This is the thumb lever of a toothed cloth clip. All positions run from its pivot axis, with y towards the thumb end and the fixed jaw lying below.

The pivot pin is 2.5 mm thick and the fixed jaw's ears stand 11 mm apart. The fixed jaw's floor lies 3.7 mm below the pivot. At its nose a toothed edge stands up to 1.8 mm below the pivot, with its inner face at y = -19.5. When closed, this jaw's teeth should bite on the floor just inside that edge. Open, they must clear the toothed edge by at least 4 mm.

A torsion spring sits round the pin, 5.3 mm outside and 8 mm wide, with a leg 11 mm long under this lever. It gives 76 N mm closed and about 3 N mm more for each degree, and may not be wound more than 22° further. A thumb may press with 20 N. Keep the thumb end within y = 15 and 8 mm above the pivot.

20,000 a year, worn on clothes indoors.

The spring sets the shape. The lever's inside lies 2.9 mm above the pivot, just clear of the coil's 2.65 mm radius, and its folded sides reach down past the coil to the pin. They are 10.4 mm over the outside, so they run between the fixed ears with 0.3 mm a side.

It is 0.5 mm DC01 from a progressive die, nickel plated. Rails 2.6 mm deep stiffen it on both sides.

The teeth are 19 mm from the pivot, so 76 N mm bites with 4 N. They come down on the floor with the thumb end raised 8°. Near the thumb end two lugs, 4.7 mm deep, meet the fixed jaw after 20° of travel. The teeth are then 4.7 mm clear, and a harder squeeze goes through the lugs and not into the spring.

After 20° the spring gives about 136 N mm. The thumb presses about 12 mm from the pivot, so opening takes about 11 N. The 1.8 mm corners there are kind to the skin.

The model, in CadQuery:

```python
"""Moving jaw. Its origin is on the pivot."""

from math import cos, radians, sin
import cadquery as cq

JAW_T, JAW_W, JAW_R, JAW_TAIL, THUMB_R = 0.5, 8.4, 0.5, 14, 1.8
BASE_NOSE, LEVER_NOSE, LEVER_UP, LEVER_SLOPE = 20, 19, 2.9, 8
RAIL_H, RAIL_FROM, RAIL_TO, RAIL_R, LUG_W, LUG_H = 2.6, -17.7, 12, 0.7, 3.5, 4.7
TEETH = 3
TOOTH_DEEP = 0.9
TOOTH_LAND = 0.3
PIN_Z = 4.2
PIN_HOLE = 2.7
EAR_R = 2.8
LEVER_EARS = JAW_W + 2 * (JAW_R + JAW_T)  # over the ears

BEND_OUT, LEVER_TOP = JAW_R + JAW_T, LEVER_UP + JAW_T
BITE_Z = (JAW_T - PIN_Z + LEVER_NOSE * sin(radians(LEVER_SLOPE))) / cos(radians(LEVER_SLOPE))  # the teeth close on the base jaw
BEND_Z = LEVER_TOP - BEND_OUT

# The lever, bent down at the nose and rounded at the thumb end
jaw = (
    cq.Workplane("YZ")
    .moveTo(JAW_TAIL, LEVER_TOP)
    .lineTo(BEND_OUT - LEVER_NOSE, LEVER_TOP)
    .tangentArcPoint((-LEVER_NOSE, BEND_Z), relative=False)
    .lineTo(-LEVER_NOSE, BITE_Z)
    .lineTo(JAW_T - LEVER_NOSE, BITE_Z)
    .lineTo(JAW_T - LEVER_NOSE, BEND_Z)
    .tangentArcPoint((BEND_OUT - LEVER_NOSE, LEVER_UP), relative=False)
    .lineTo(JAW_TAIL, LEVER_UP)
    .close()
    .extrude(JAW_W / 2, both=True)
    .edges("|Z and >Y")
    .fillet(THUMB_R)
)

# Side view of the two stiffening rails with the pivot ears, and stop lugs at the tail
rail_z, lug_z = LEVER_TOP - RAIL_H, LEVER_TOP - LUG_H
side = (
    cq.Workplane("YZ")
    .moveTo(RAIL_FROM, LEVER_TOP)
    .lineTo(RAIL_FROM, rail_z)
    .lineTo(-EAR_R, rail_z)
    .lineTo(-EAR_R, 0)
    .threePointArc((0, -EAR_R), (EAR_R, 0))
    .lineTo(EAR_R, rail_z)
    .lineTo(RAIL_TO - LUG_W, rail_z)
    .lineTo(RAIL_TO - LUG_W, lug_z)
    .lineTo(RAIL_TO, lug_z)
    .lineTo(RAIL_TO, LEVER_TOP)
    .close()
    .extrude(LEVER_EARS, both=True)
    .edges("|X")
    .filter(lambda e: min(abs(e.Center().z - rail_z), abs(e.Center().z - lug_z)) < 0.01)
    .fillet(RAIL_R)
    .cut(cq.Workplane("YZ").circle(PIN_HOLE / 2).extrude(LEVER_EARS, both=True))
)

# The cheeks are bent down from a web in the lever's plate
ear_x, web_x = LEVER_EARS / 2, JAW_W / 2
cheeks = (
    cq.Workplane("XZ")
    .moveTo(-ear_x, -EAR_R)
    .lineTo(-ear_x, BEND_Z)
    .tangentArcPoint((-web_x, LEVER_TOP), relative=False)
    .lineTo(web_x, LEVER_TOP)
    .tangentArcPoint((ear_x, BEND_Z), relative=False)
    .lineTo(ear_x, -EAR_R)
    .lineTo(ear_x - JAW_T, -EAR_R)
    .lineTo(ear_x - JAW_T, BEND_Z)
    .tangentArcPoint((web_x, LEVER_UP), relative=False)
    .lineTo(-web_x, LEVER_UP)
    .tangentArcPoint((JAW_T - ear_x, BEND_Z), relative=False)
    .lineTo(JAW_T - ear_x, -EAR_R)
    .close()
    .extrude(BASE_NOSE, both=True)
    .intersect(side)
)
jaw = jaw.union(cheeks)

# The gaps between the teeth
pitch, root = JAW_W / TEETH, BITE_Z + TOOTH_DEEP
gap = (
    cq.Workplane("XZ", origin=(0, -LEVER_NOSE, 0))
    .polyline([
        (TOOTH_LAND - pitch / 2, BITE_Z),
        (-TOOTH_LAND, root),
        (TOOTH_LAND, root),
        (pitch / 2 - TOOTH_LAND, BITE_Z),
    ])
    .close()
    .extrude(BEND_OUT, both=True)
)
for i in range(TEETH + 1):
    jaw = jaw.cut(gap.translate((i * pitch - JAW_W / 2, 0, 0)))

result = jaw
```
